A hollow rubber bumper snaps onto this part at the tail of a delivery robot, and must peel off by hand. The tail's face has a radius of 690 mm in plan up to 10° to either side of the centre line, then 126 mm; the part follows it to 49° each side. The tail's skin may stand up to 0.4 mm proud of that face. Four M4 screws hold it at ±7° and ±24°, 60 mm above the ground, and a 3 mm switch lead with a 6.5 mm plug comes through at the same height, 125 mm to the right of the centre line as seen from behind (+y in the model). The bumper's middle is 63 mm above the ground; its hollow is 25 mm high and has lips 3.5 mm high that grip from behind. A tape switch inside the rubber lies 0.6 mm off the part's front and must not be pressed by it at rest. The robot may back into things at 0.3 m/s; 200 are needed a year.

The section is the same all along, so the rail is an extruded 6063 profile, bent to the tail's curve and then aged to T6. The section is a T 4 mm deep, with its neutral axis 1.75 mm behind the front, so bending it to 126 mm radius stretches its outside by about 1.4%.

The profile is a T. Its face is 25 mm high and 2.5 mm thick and fills the bumper's hollow. Behind it a stem 14 mm high and 1.5 mm deep stands on the tail; it is drawn 0.4 mm off the tail's face, which leaves room for a skin that stands proud. That leaves 5.5 mm of overhang above and below, and the 3.5 mm lips hook in there. Rubber lips bend out again under a firm pull, so no fastener holds the bumper.

The screws are countersunk, because a raised head would press the tape switch. With the bumper off they are all in reach. A 7 mm hole passes the switch's lead and its plug.

The model, in CadQuery:

```python
"""Rear rail."""

import math
import cadquery as cq

SILL_PROUD = 0.4
GREY_Y = 238
TIP, HALF, CORNER, SIDE, FIRST, LAST = 473, GREY_Y, 126, 540, 10, 15
BUMPER_Z = 63
REACH = 53
RAIL_T = 4
RAIL_H = 25
RAIL_SCREW_Z = 60
RAIL_SINK = 9
RAIL_STEM = (1.5, 14)
LEAD_D = 7
LEAD_Y = 125
CLEAR = {4: 4.5}
RAIL_ANGLES = (-24, -7, 7, 24)
RAIL_FACE = -RAIL_T - SILL_PROUD

# the crown's radius, and the centre of the corner's arc
a, b = math.radians(FIRST), math.radians(90 - LAST)
CROWN = (HALF - CORNER * (math.sin(b) - math.sin(a)) - SIDE * (1 - math.sin(b))) / math.sin(a)
CORNER_X = TIP - CROWN + (CROWN - CORNER) * math.cos(a)
CORNER_Y = (CROWN - CORNER) * math.sin(a)


def point_at(angle, inset=0.0):
    """The point of the end whose normal lies at that angle from the tip; negative angles are on the -y side."""
    cx, cy, r = (TIP - CROWN, 0, CROWN) if abs(angle) <= FIRST else (CORNER_X, CORNER_Y, CORNER)
    t = math.radians(abs(angle))
    return cx + (r - inset) * math.cos(t), math.copysign(cy + (r - inset) * math.sin(t), angle)


def ribbon(held, outer, inner, height):
    """A strip along the end, between two insets."""
    middle = (held + FIRST) / 2
    return (
        cq.Workplane("XY", origin=(0, 0, BUMPER_Z - height / 2))
        .moveTo(*point_at(-held, outer))
        .threePointArc(point_at(-middle, outer), point_at(-FIRST, outer))
        .threePointArc(point_at(0, outer), point_at(FIRST, outer))
        .threePointArc(point_at(middle, outer), point_at(held, outer))
        .lineTo(*point_at(held, inner))
        .threePointArc(point_at(middle, inner), point_at(FIRST, inner))
        .threePointArc(point_at(0, inner), point_at(-FIRST, inner))
        .threePointArc(point_at(-middle, inner), point_at(-held, inner))
        .close()
        .extrude(height)
    )


def facing(angle):
    """A workplane on the rail's outer face, its z pointing out."""
    t = math.radians(angle)
    origin = (*point_at(angle, RAIL_FACE), RAIL_SCREW_Z)
    return cq.Workplane(cq.Plane(origin, (0, 0, 1), (math.cos(t), math.sin(t), 0)))


held = REACH - math.degrees(9 / CORNER)
rail = ribbon(held, RAIL_FACE, RAIL_FACE + RAIL_T - RAIL_STEM[0], RAIL_H).union(
    ribbon(held, RAIL_FACE, RAIL_FACE + RAIL_T, RAIL_STEM[1])
)

for angle in RAIL_ANGLES:
    rail = rail.copyWorkplane(facing(angle)).pushPoints([(0, 0)]).cskHole(CLEAR[4], RAIL_SINK, 90, depth=10)

lead_angle = math.degrees(math.asin((LEAD_Y - CORNER_Y) / CORNER))
rail = rail.copyWorkplane(facing(lead_angle)).pushPoints([(0, 0)]).hole(LEAD_D, 10)

result = rail
```
